A toy robot's chest joins four other blocks by magnets. This part is its front and carries all four joint faces. Sizes run from the centre of the bottom face, on the vertical axis.

1. Bottom: turns on the pelvis, whose flat land is 11 mm across and stops 4.25 mm behind the axis.
2. Shoulders: 32 mm up, 16.5 mm to each side. An arm of 0.1 N, reaching 37 mm to its hand, must stay where it is put.
3. Neck: 53.5 mm up. It carries the rest of the toy, 0.73 N, when the head is lifted.
4. Every neighbour has a central socket 4.3 mm across and at least 0.9 mm deep; the head's is 1.3 mm.
5. Magnets: 8 × 3 mm at bottom and shoulders, 8 × 5 mm at the neck. Pulls are 2.5, 2.6 and 3.6 N. The weight above adds 0.48 N at the bottom and 0.13 N at the neck.
6. The neck must slip before the bottom joint.
7. A lid follows this part's outline at the back, and is ultrasonically welded to it all round and round each magnet.
8. Needed: 30,000 a year, from a tool with one side-moving core at most.

The order in which the joints slip sets the lands. The bottom has 11 × 8 mm, giving 0.3 × 2.98 × 3.8 = 3.4 mN·m. The neck has only 7 mm across, giving 0.3 × 3.73 × 2.96 = 3.3 mN·m, a thin margin that vanishes at a quarter turn of the bottom joint and is to be tested. The shoulders have upright lands 20 × 6 mm: 4.5 mN·m against 3.7 for an arm with all its weight at the hand.

The shell is injection-moulded in ABS with a 1.2 mm wall. Beside the axis at the narrow bottom and neck it thickens to 2.2 mm, so that the core draws; the first mouldings are to be checked there for sink marks. All four faces have a peg 4 mm across and 0.7 mm high. The mould parts through the axis and the middle of every peg, so it needs no side core. The gate is on the tip of the neck peg, where the head's deeper socket hides the scar.

The open edge lies 4.5 mm behind the axis. No magnet or land is crossed by the seam, and each magnet slides into its own slot from the back.

The model, in build123d:

```python
"""Chest front. The origin is the centre of the bottom face, the waist; y points up and z to the back.

WAIST_Z, SHOULDER_Z, NECK_Z and the heights in CHEST run from the table under the toy; WAIST_Z is taken off them.
"""

import math
from collections import namedtuple
from functools import partial
from build123d import *

WAIST_Z = 39.5
SHOULDER_Z = 71.5
NECK_Z = 93
SHOULDER_X = 16.5  # from the body's axis to the land that an arm turns on
SHELL_WALL = 1.2  # chest and pelvis, which are stiff by their curve
DRAFT = 0.5  # the chambers and the flats
FRONT_DRAFT = 1.5
INSIDE_R = 0.6  # where walls meet inside
ROOT_R = 0.3  # at the chambers
MAGNET_D = 8
MAGNET_T = 3
NECK_MAGNET_T = 5  # the toy hangs on this pair when it is carried by its head
MAGNET_PLAY = 0.2
POCKET_D = MAGNET_D + MAGNET_PLAY
STACK_PLAY = 0.3  # so that no magnet holds a weld open
SLOT_PLAY = 0.4  # at the mouth of a magnet's slot; the draft leaves about half of it at the magnet
SLOT_R = 0.4  # in its corners
CHAMBER_WALL = 0.8  # round that slot, at the seam
PEG_D, PEG_H = 4, 0.7
PEG_R = 0.2  # round its tip, and the lead-in of a socket
PEG_DRAFT = 5
SOCKET_D = PEG_D + 0.3
SOCKET_H = PEG_H + 0.2  # so that the land bears, and not the peg's tip
TRAP = 0.25  # a square rebate outside the land takes the flash, and leaves a hairline round the block's side
STEP_DRAFT = 2
RIDGE_H = 0.3  # energy directors melt flat in the weld; they are drawn as moulded, sunk in the face that they meet
RIDGE_W = 0.5  # in the middle of the land
RIDGE_TIP = 0.1


def lean(height, draft=DRAFT):
    """How far a drafted wall leans over that height."""
    return height * math.tan(math.radians(draft))


CHEST_R = 17.25
PELVIS_R = 17.75
GROOVE_R = 11.7
CHEST = [
    (11.5, WAIST_Z, 0, 0),
    (GROOVE_R, 45, 0.9, 0.5),
    (GROOVE_R, 49.5, 0.7, 0.5),
    (GROOVE_R, 53.8, 0.7, 0.5),
    (CHEST_R, 58.8, 0, 2),
    (CHEST_R, 85.7, 0, 2),
    (GROOVE_R, 88.2, 0, 0.5),
    (11, NECK_Z, 1.1, 0),
]
SEAM_Z = MAGNET_D / 2 + MAGNET_PLAY + STACK_PLAY  # behind the axis
LAND_H = 0.15  # a land is flat, polished and without draft, and stands clear of the seam
SIDE_LAND = (20, 6)  # long and wide, at shoulders and hips
CHEST_LAND = (11, 8)  # at the bottom, where it turns on the pelvis; short along the mould's pull
NECK_LAND = (7, 7)  # small, so that the head turns before the waist does
PEG_SKIN = LAND_H + lean(SEAM_Z) + SHELL_WALL  # from a land to the slot behind its peg, at the seam
Joint = namedtuple("Joint", "x height angle land thick skin pilot", defaults=(MAGNET_T, PEG_SKIN, "peg"))
CHEST_FACES = [
    Joint(0, WAIST_Z, 90, CHEST_LAND),
    Joint(SHOULDER_X, SHOULDER_Z, 180, SIDE_LAND),
    Joint(-SHOULDER_X, SHOULDER_Z, 0, SIDE_LAND),
    Joint(0, NECK_Z, -90, NECK_LAND, thick=NECK_MAGNET_T),
]
UP, DOWN = (0, 0, 1), (0, 0, -1)
OVER = Rot(180, 0, 0)
INWARD = Rot(0, 90, 0)  # turns z into the block, at a joint face of chest or pelvis


def bead(path, inset, z, width, height, tip):
    """A ridge on the plane at z, width at its foot and tip at its top; path(inset, z) gives the face that it runs round."""
    with BuildPart() as part:
        loft([path(inset - width / 2, z), path(inset - tip / 2, z + height)], ruled=True)
        loft([path(inset + width / 2, z), path(inset + tip / 2, z + height)], ruled=True, mode=Mode.SUBTRACT)
    return part.part


def director(path, wall, z):
    """The energy director in the middle of the weld land on a wall's top."""
    return bead(path, (TRAP + wall) / 2, z, RIDGE_W, RIDGE_H, RIDGE_TIP)


def peg():
    """The peg that stands on a land at z = 0."""
    with BuildPart() as part:
        with BuildSketch():
            Circle(PEG_D / 2)
        extrude(amount=PEG_H, taper=PEG_DRAFT)
        fillet(part.edges().group_by(Axis.Z)[-1], PEG_R)
    return part.part


def socket(deep=SOCKET_H):
    """The room of a socket, sunk upward from a face at z = 0, with its lead-in."""
    mouth, floor = SOCKET_D / 2, SOCKET_D / 2 - lean(deep - PEG_R, PEG_DRAFT)
    with BuildPart() as part:
        with BuildSketch(Plane.XZ) as half:
            Polygon((0, -PEG_R), (mouth + 2 * PEG_R, -PEG_R), (mouth, PEG_R), (floor, deep), (0, deep), align=None)
            fillet(half.vertices().group_by(Axis.Y)[-1].sort_by(Axis.X)[-1], PEG_R)
        revolve(axis=Axis.Z)
    return part.part


def slot(far, inset, z):
    """The outline of a chamber whose magnet reaches far behind a joint face at x = 0, set in by inset; its mirror image lies outside the block."""
    with BuildSketch(Plane.XY.offset(z)) as face:
        RectangleRounded(2 * (far + SLOT_PLAY - inset), MAGNET_D + SLOT_PLAY - 2 * inset, SLOT_R - inset)
    return face.sketch


def chamber(far, deep, thick=CHAMBER_WALL):
    """The block round a magnet's slot, from the seam at z = 0 down."""
    with BuildPart() as part:
        extrude(slot(far, -thick - lean(deep), -deep), deep, dir=UP, taper=DRAFT)
    return part.part


def pocket(near, far, deep, seat, thick=CHAMBER_WALL):
    """The room of a magnet's slot, from the seam at z = 0 down, less the stop rib that ends at seat under the seam."""
    with BuildPart() as part:
        with BuildSketch():
            with Locations((near, 0)):
                RectangleRounded(far - near + SLOT_PLAY, MAGNET_D + SLOT_PLAY, SLOT_R, align=(Align.MIN, Align.CENTER))
        extrude(amount=deep, dir=DOWN, taper=DRAFT)
        with BuildSketch(Plane.XY.offset(-deep)):
            Rectangle(2 * (far + SLOT_PLAY) + thick, thick + 2 * lean(deep - seat))
        extrude(amount=deep - seat, taper=DRAFT, mode=Mode.SUBTRACT)
    return part.part


def chamber_director(far, start):
    """The energy director on a chamber's three walls, and the slot's lead-in; at x = start it runs into the director of the rim."""
    with BuildPart() as part:
        add(bead(partial(slot, far), -CHAMBER_WALL / 2, 0, CHAMBER_WALL, RIDGE_H, RIDGE_TIP))
        split(bisect_by=Plane.YZ.offset(start))
    return part.part


def section(rows, z=0):
    """Chest or pelvis cut along its axis, which is y, and z behind it; y = 0 is the waist face."""
    with BuildSketch() as face:
        with BuildLine():
            points = [(math.sqrt(r**2 - z**2), height - WAIST_Z) for r, height, _, _ in rows]
            for start, end, (r, _, bulge, _) in zip(points, points[1:], rows[1:]):
                if bulge:
                    SagittaArc(start, end, -bulge * r / end[0])
                else:
                    Line(start, end)
            mirror(about=Plane.YZ)
            for r, y in (points[0], points[-1]):
                Line((-r, y), (r, y))
        make_face()
        for (r, y), (_, _, _, corner) in zip(points, rows):
            if corner:
                fillet([v for v in face.vertices() if math.hypot(abs(v.X) - r, v.Y - y) < 1e-3], corner)
    return face.sketch


def flats(rows, flat, inset):
    """The rectangle that the two side flats and the two ends of chest or pelvis enclose, set in by inset."""
    low, high = rows[0][1] - WAIST_Z, rows[-1][1] - WAIST_Z
    with BuildSketch() as face:
        with Locations((0, (low + high) / 2)):
            Rectangle(2 * (flat - inset), high - low - 2 * inset)
    return face.sketch


def barrel(rows, inset=0):
    """The turned body, set in by inset."""
    with BuildPart() as part:
        with BuildSketch():
            add(section(rows))
            if inset:
                offset(amount=-inset)
            split(bisect_by=Plane.YZ)
        revolve(axis=Axis.Y)
    return part.part


def shell_seam(rows, flat, inset, z):
    """The outline of chest or pelvis at the seam, set in by inset, at height z."""
    with BuildSketch(Plane.XY.offset(z)) as face:
        add(section(rows, SEAM_Z))
        add(flats(rows, flat, LAND_H + lean(SEAM_Z)), mode=Mode.INTERSECT)
        offset(amount=-inset)
    return face.sketch


def at_face(face, z=0):
    """The place of a joint face, with x into the block."""
    return Location((face.x, face.height - WAIST_Z, z), face.angle)


def blend(edges, mouth):
    """Those edges of a room that don't lie in its mouth, from left to right."""
    inner = [edge for edge in edges if abs(edge.center().Z - mouth) > 1e-3]
    return sorted(inner, key=lambda edge: [round(v, 2) for v in edge.center()])


def hollow(rows, flat, inset, mouth, way, draft):
    """The room in a shell, along way from its mouth, where it lies inset inside the seam. Its corners at both end walls are round."""
    rows, deep = [(*rows[0][:3], 0), *rows[1:]], SEAM_Z + PELVIS_R
    with BuildPart() as part:
        add(barrel(rows, SHELL_WALL))
        if way == DOWN:
            # Behind the axis the inside runs straight out to the seam, so that the core draws.
            extrude(flats(rows, flat, -SHELL_WALL), deep, dir=UP)
        extrude(shell_seam(rows, flat, inset, mouth), deep, dir=way, taper=draft, mode=Mode.INTERSECT)
        for end in (0, -1):
            fillet(blend(part.faces().sort_by(Axis.Y)[end].edges(), mouth), INSIDE_R)
    return part.part


def chambered(room, blocks, mouth, radius):
    """That room less the chambers that stand in it, with round roots."""
    with BuildPart() as part:
        add(room)
        for block in blocks:
            add(block, mode=Mode.SUBTRACT)
            fillet(blend(part.edges(Select.NEW), mouth), radius)
    return part.part


rows = CHEST
flat = SHOULDER_X
faces = CHEST_FACES

path = partial(shell_seam, rows, flat)
deep, edge, seat = SEAM_Z + PELVIS_R, SEAM_Z - TRAP, SEAM_Z + POCKET_D / 2
with BuildPart() as part:
    extrude(flats(rows, flat, LAND_H), deep, dir=DOWN, taper=DRAFT)
    extrude(flats(rows, flat, LAND_H), edge, dir=UP, taper=DRAFT)
    for face in faces:
        with BuildSketch(Plane(at_face(face) * INWARD)):
            SlotOverall(*face.land, rotation=90)
            split(bisect_by=Plane.YZ.offset(-edge))
        extrude(amount=SHELL_WALL)
    add(barrel(rows), mode=Mode.INTERSECT)
    extrude(path(TRAP, edge), TRAP, dir=UP, taper=STEP_DRAFT)
    blocks = [at_face(face, SEAM_Z) * chamber(face.skin + face.thick, deep) for face in faces]
    add(chambered(hollow(rows, flat, SHELL_WALL, SEAM_Z, DOWN, FRONT_DRAFT), blocks, SEAM_Z, ROOT_R), mode=Mode.SUBTRACT)
    with BuildPart(mode=Mode.SUBTRACT):
        add([at_face(face, SEAM_Z) * pocket(face.skin, face.skin + face.thick, deep, seat) for face in faces])
        add(barrel(rows, SHELL_WALL), mode=Mode.INTERSECT)
    add(director(path, SHELL_WALL, SEAM_Z))
    for face in faces:
        add(at_face(face, SEAM_Z) * chamber_director(face.skin + face.thick, PEG_SKIN - (SHELL_WALL - TRAP) / 2))
        if face.pilot == "peg":
            add(at_face(face) * INWARD * OVER * peg())
        else:
            add(at_face(face) * INWARD * socket(), mode=Mode.SUBTRACT)

result = part.part
```
